- Bracket that holds the upper end of a hose conduit under a robot's elbow.
- It screws to a flat steel plate with two M8 screws, 32 mm apart. Datum: the middle of that line, on the plate's face.
- It carries a bought two-part clamp, 60 × 24 mm at its foot, held by two M6 screws 46 mm apart, on a line parallel to that of the M8 pair.
- The clamp's foot is centred 73 mm out from the plate and 18 mm to one side of the screw line. It faces to that side, turned 14° away from the plate, so that the conduit leaves in a wide bow.
- The conduit tugs with up to 100 N in any direction as the arm moves.
- There is no access for nuts behind the clamp.
- Dust, some water. Yearly need: 1,500.

One strip with one bend puts the clamp where it must be. I laser cut it from 6 mm S235, 64 mm wide and 122 mm long, and bend it by 104°: a right angle plus the 14° that the clamp leans.

Strength doesn't ask for 6 mm. A tug of 100 N at about 75 mm gives 7,500 / 384 = 20 MPa. The threads do: with no room for nuts, the M6 screws must hold in the sheet itself, and 6 mm gives them six turns.

The width lets the 60 mm clamp sit fully on the plate. The M8 holes end 13 mm before the bend begins, so they stay round and their heads lie flat. The bend's inner radius is 9 mm, one and a half thicknesses, so the steel doesn't crack. The small piece is tumbled to take its edges off, then zinc plated.

The part in OpenSCAD (millimetres):

```openscad
// Conduit angle.

$fn = 96;
eps = 0.01;

CLEARANCE = 9;  // M8
CLAMP_SPAN = 46;
BRACKET_T = 6;
CLAMP_HOLES = [for (x = [-CLAMP_SPAN / 2, CLAMP_SPAN / 2]) [x, 0]];
ANGLE_BOLTS = [[-16, 0], [16, 0]];

BEND_RADIUS = 1.5;  // in thicknesses
BEND_K = 0.43;

CONDUIT_CLAMP = [0, 95];
tap_d = 6;

// blank
width = 64;
y_min = -12;
y_max = 110;
corner_r = 6;
bend_y = 28;
bend_angle = 104;

bend_zone = bend_angle * PI / 180 * (BEND_RADIUS + BEND_K) * BRACKET_T;
axis_y = bend_y - bend_zone / 2;
axis_z = BRACKET_T * (1 + BEND_RADIUS);
inner_r = BRACKET_T * BEND_RADIUS;
outer_r = inner_r + BRACKET_T;
leg_length = y_max - bend_y - bend_zone / 2;
bend_steps = 52;

// A point on the bend, or that far along the leg beyond it.
function bend_point(r, a, along = 0) = [
    axis_y + r * sin(a) + along * cos(a),
    axis_z - r * cos(a) + along * sin(a)
];

module side_profile() {
    polygon(concat(
        [[y_min, 0]],
        [for (i = [0:bend_steps]) bend_point(outer_r, bend_angle * i / bend_steps)],
        [bend_point(outer_r, bend_angle, leg_length),
         bend_point(inner_r, bend_angle, leg_length)],
        [for (i = [bend_steps:-1:0]) bend_point(inner_r, bend_angle * i / bend_steps)],
        [[y_min, BRACKET_T]]
    ));
}

// Where the flat lies after the bend.
module leg() {
    translate([0, axis_y, axis_z])
        rotate([bend_angle, 0, 0])
            translate([0, -axis_y - bend_zone, -axis_z])
                children();
}

module through_sheet() {
    translate([0, 0, -eps])
        linear_extrude(BRACKET_T + 2 * eps)
            children();
}

module holes(points, d) {
    for (p = points)
        translate(p)
            circle(d = d);
}

// The waste outside the two rounded corners at one end of the blank.
module corner_waste(y, way) {
    size = corner_r + eps;
    for (side = [-1, 1])
        translate([side * (width / 2 - corner_r), y - way * corner_r])
            difference() {
                translate([side * size / 2, way * size / 2])
                    square(size, center = true);
                circle(corner_r);
            }
}

difference() {
    rotate([90, 0, 90])
        linear_extrude(width, center = true)
            side_profile();

    through_sheet() {
        holes(ANGLE_BOLTS, CLEARANCE);
        corner_waste(y_min, -1);
    }

    leg()
        through_sheet() {
            translate(CONDUIT_CLAMP)
                holes(CLAMP_HOLES, tap_d);
            corner_waste(y_max, 1);
        }
}
```
